This hub joins a ball bearing to the left steel arm of a combat robot's beater, which spins at 11,000 rpm. Axial distances run inward from the bearing's outer face.

- Bearing: 12 mm outside, 4 wide, so from 0 to 4. Its outer ring reaches in to 10.4 diameter; shields and inner ring must stay untouched.
- Arm: 1.2 thick, from 1.8 to 3.0. Its ring is 19.4 outside with a 14.4 bore.
- Three keyways in that bore, 4.2 wide, reach 8.4 from the axis: one toward the striker, the others 42 degrees either side of the opposite direction.
- Hits of up to 550 N across the axis for half a millisecond; 120 N along it, with the arm pushing outward.
- The fixed side plate is 9.5 outside the bearing.
- Make one a year.

What fits between a 12 mm bearing and a 14.4 mm bore is a thin sleeve, so it has to be solid and accurate where it counts. I print it in ABS at full density, flange down, then bore the bearing seat to 11.92 for a press fit.

The spigot is 14.2, leaving 0.1 mm of glue all round. Three lugs in the keyways carry torque without relying on the glue. The flange, 19.2 x 1.8, lies against the arm's outer face and takes its outward push. A shoulder behind the bearing passes that on to the outer ring only, since its bore is 10.4. The shoulder is a narrow ledge and then a 45 degree cone, which prints without support.

The arm's middle lies 0.4 mm from the bearing's, so a hit hardly tilts the hub. At worst it presses with 550 / (14.2 x 1.2) = 32 MPa. That is close to what ABS bears, so this is a wear part.

The part in build123d (millimetres):

```python
"""Left hub. z = 0 is the flange's outer face, flush with the bearing (MR126: 12 x 4); its shoulder takes the thrust to the left."""

from build123d import *

LEAD_IN = 0.3
RING_BORE = 14.4
GLUE_GAP = 0.1
LUG_ANGLES = (180, 42, -42)
LUG_W, LUG_REACH = 4, 8.3
BEARING_W = 4
SEAT_D = 11.92
SHOULDER_BORE = 10.4
FLANGE_D, FLANGE_T = 19.2, 1.8
LEFT_HUB_L = 5.2
UP = (Align.CENTER, Align.CENTER, Align.MIN)


def half_section(*points):
    """The face to revolve about z, from its corners (r, z)."""
    with BuildSketch(Plane.XZ, mode=Mode.PRIVATE) as section:
        Polygon(*points, align=None)
    return section.sketch


def keyed_circle(grow):
    """The hubs' spigot with its three lugs; the arms' bore is the same, grown by the glue gap."""
    radius = RING_BORE / 2 - GLUE_GAP + grow
    with BuildSketch(mode=Mode.PRIVATE) as shape:
        Circle(radius)
        with Locations(*[Rotation(0, 0, angle) for angle in LUG_ANGLES]):
            with Locations((LUG_REACH - 2, 0)):
                RectangleRounded(4 + 2 * grow, LUG_W + 2 * grow, 1 + grow)
    return shape.sketch


spigot, seat, rim = keyed_circle(0), SEAT_D / 2, FLANGE_D / 2
ledge = seat - 0.3
room = half_section((0, 0), (seat + LEAD_IN, 0), (seat, LEAD_IN), (seat, BEARING_W), (ledge, BEARING_W),
                    (SHOULDER_BORE / 2, BEARING_W + ledge - SHOULDER_BORE / 2), (SHOULDER_BORE / 2, LEFT_HUB_L), (0, LEFT_HUB_L))
with BuildPart() as hub:
    Cylinder(rim, FLANGE_T, align=UP)
    chamfer(hub.edges().sort_by(Axis.Z)[0], 0.4)
    extrude(spigot, amount=LEFT_HUB_L, dir=(0, 0, 1))
    revolve(room, Axis.Z, mode=Mode.SUBTRACT)

result = hub.part
```
